A gripper's head turns on this part, and the rod that works its jaws slides through it. Stations are in mm behind the housing's front face.

- Bearings with 20 bore at −1.5 to 5.5 and 20 to 27; between them two 2 mm spacers and a 10.5 pulley, driven by a 3 x 3 x 10 key.
- A 4 mm thick M20 x 1 nut clamps this stack from behind.
- The 8 mm rod runs in two bushes, 10 outside and 9 long, with 12 x 1 collars. Its flange stops against the spindle at 31.2.
- A fixed plate surrounds the front: bore 28 back from −3.6, 33.6 ahead of it.
- The head has a 33 recess and seats at −7.5, with M3 screws on 18 x 20 and a 3 mm dowel 13.5 from the axis. Its lever forks swing 2 mm behind that seat, within 9 mm of the axis.
- Loads: 1.5 N m, 336 N axial either way, 105 N belt pull.
- 500 a year, dry air.

Everything on this axis must run true to the journal, so the spindle is turned, with journal, thread and bore in one chucking, and the journal is ground last. It is C45 because the head's M3 screws get a flange only 3.5 mm thick to hold in.

A 10 mm bore through a 20 mm journal leaves 5 mm of wall, and 3.2 mm under the 1.8 mm keyway. The key carries 1.5 / 0.010 = 150 N there.

The 23 mm shoulder bears on the front bearing's inner ring. A grinding wheel can't cut a sharp corner there: it leaves a radius, and the ring's chamfer has room for only 0.3 mm. So the journal has an undercut against the shoulder, 1 mm wide and 0.2 mm deep (19.6 mm in diameter), where the wheel runs out. That leaves 6 mm of journal under the 7 mm ring. At the other end a relief, 18.6 mm in diameter, starts under the rear bearing and ends 0.2 mm behind it, so the nut can tighten fully.

The front is dished 3 mm deep, from 22 down to 16 mm across, which leaves the lever forks 1 mm behind them. Both bush collars sit in 1.2 mm recesses, so the rod's flange meets steel at the stop, not bronze.

The model, in FreeCAD:

```python
"""Spindle."""

import FreeCAD as App
import Part
from FreeCAD import Vector

EDGE = 0.3
MAIN_BEARING = (20, 32, 7)  # 6804
BEARING_FLANGE_T = 1.5
FRONT_BEARING_Z, SPACER_T, PULLEY_W = -BEARING_FLANGE_T, 2, 10.5
PULLEY_Z = FRONT_BEARING_Z + MAIN_BEARING[2] + SPACER_T
BELT_Z = PULLEY_Z + PULLEY_W / 2
DOWEL_PRESS = 2.98
SPINDLE_FACE_Z, SPINDLE_FLANGE_Z, SPINDLE_END_Z = -7.5, -4, 31.2
SPINDLE_FLANGE_D = 33
SPINDLE_SHOULDER_D = 23
SPINDLE_UNDERCUT_D, SPINDLE_UNDERCUT_W = 19.6, 1  # the grinding wheel runs out in it
SPINDLE_BORE = 10
SPINDLE_RELIEF_D = 18.6
SPINDLE_RELIEF_Z = 25.2
SPINDLE_RELIEF_W = 2
DISH_D, DISH_FLOOR_D, DISH_Z = 22, 16, -4.5
FIT = 0.03
KEY, KEY_DEPTH = (3, 3, 10), 1.8  # DIN 6885 A
BUSH_SEAT_D = 12.6
BUSH_SEAT_DEPTH = 1.2
HEAD_SCREW_PITCH = (18, 20)
HEAD_DOWEL_Y = 13.5


def turned(*points):
    """A solid of revolution about Z, from (diameter, z) corners."""
    corners = [Vector(d / 2, 0, z) for d, z in points]
    profile = Part.Face(Part.makePolygon(corners + corners[:1]))
    return profile.revolve(Vector(0, 0, 0), Vector(0, 0, 1), 360)


d, flange, thread_z = MAIN_BEARING[0], SPINDLE_FLANGE_D - FIT, SPINDLE_RELIEF_Z + SPINDLE_RELIEF_W
start = (d - SPINDLE_RELIEF_D) / 2
part = turned((DISH_D, SPINDLE_FACE_Z), (flange - 2 * EDGE, SPINDLE_FACE_Z), (flange, SPINDLE_FACE_Z + EDGE), (flange, SPINDLE_FLANGE_Z),
              (SPINDLE_SHOULDER_D, SPINDLE_FLANGE_Z), (SPINDLE_SHOULDER_D, FRONT_BEARING_Z), (SPINDLE_UNDERCUT_D, FRONT_BEARING_Z),
              (SPINDLE_UNDERCUT_D, FRONT_BEARING_Z + SPINDLE_UNDERCUT_W), (d, FRONT_BEARING_Z + SPINDLE_UNDERCUT_W),
              (d, SPINDLE_RELIEF_Z), (SPINDLE_RELIEF_D, SPINDLE_RELIEF_Z), (SPINDLE_RELIEF_D, thread_z), (d, thread_z),
              (d, SPINDLE_END_Z - start), (SPINDLE_RELIEF_D, SPINDLE_END_Z), (BUSH_SEAT_D, SPINDLE_END_Z),
              (BUSH_SEAT_D, SPINDLE_END_Z - BUSH_SEAT_DEPTH), (SPINDLE_BORE, SPINDLE_END_Z - BUSH_SEAT_DEPTH),
              (SPINDLE_BORE, DISH_Z + BUSH_SEAT_DEPTH), (BUSH_SEAT_D, DISH_Z + BUSH_SEAT_DEPTH), (BUSH_SEAT_D, DISH_Z), (DISH_FLOOR_D, DISH_Z))

x, r = d / 2, KEY[0] / 2
low, high = BELT_Z - KEY[2] / 2, BELT_Z + KEY[2] / 2
keyway = Part.Wire([
    Part.makeLine(Vector(x, r, low + r), Vector(x, r, high - r)),
    Part.Arc(Vector(x, r, high - r), Vector(x, 0, high), Vector(x, -r, high - r)).toShape(),
    Part.makeLine(Vector(x, -r, high - r), Vector(x, -r, low + r)),
    Part.Arc(Vector(x, -r, low + r), Vector(x, 0, low), Vector(x, r, low + r)).toShape(),
])
part = part.cut(Part.Face(keyway).extrude(Vector(-KEY_DEPTH, 0, 0)))

flange_t = SPINDLE_FLANGE_Z - SPINDLE_FACE_Z
holes = [Part.makeCylinder(3 / 2, flange_t, Vector(i * HEAD_SCREW_PITCH[0] / 2, j * HEAD_SCREW_PITCH[1] / 2, SPINDLE_FACE_Z))  # M3
         for i in (-1, 1) for j in (-1, 1)]
holes.append(Part.makeCylinder(DOWEL_PRESS / 2, flange_t, Vector(0, HEAD_DOWEL_Y, SPINDLE_FACE_Z)))
part = part.cut(holes)

result = part
Part.show(result)
```
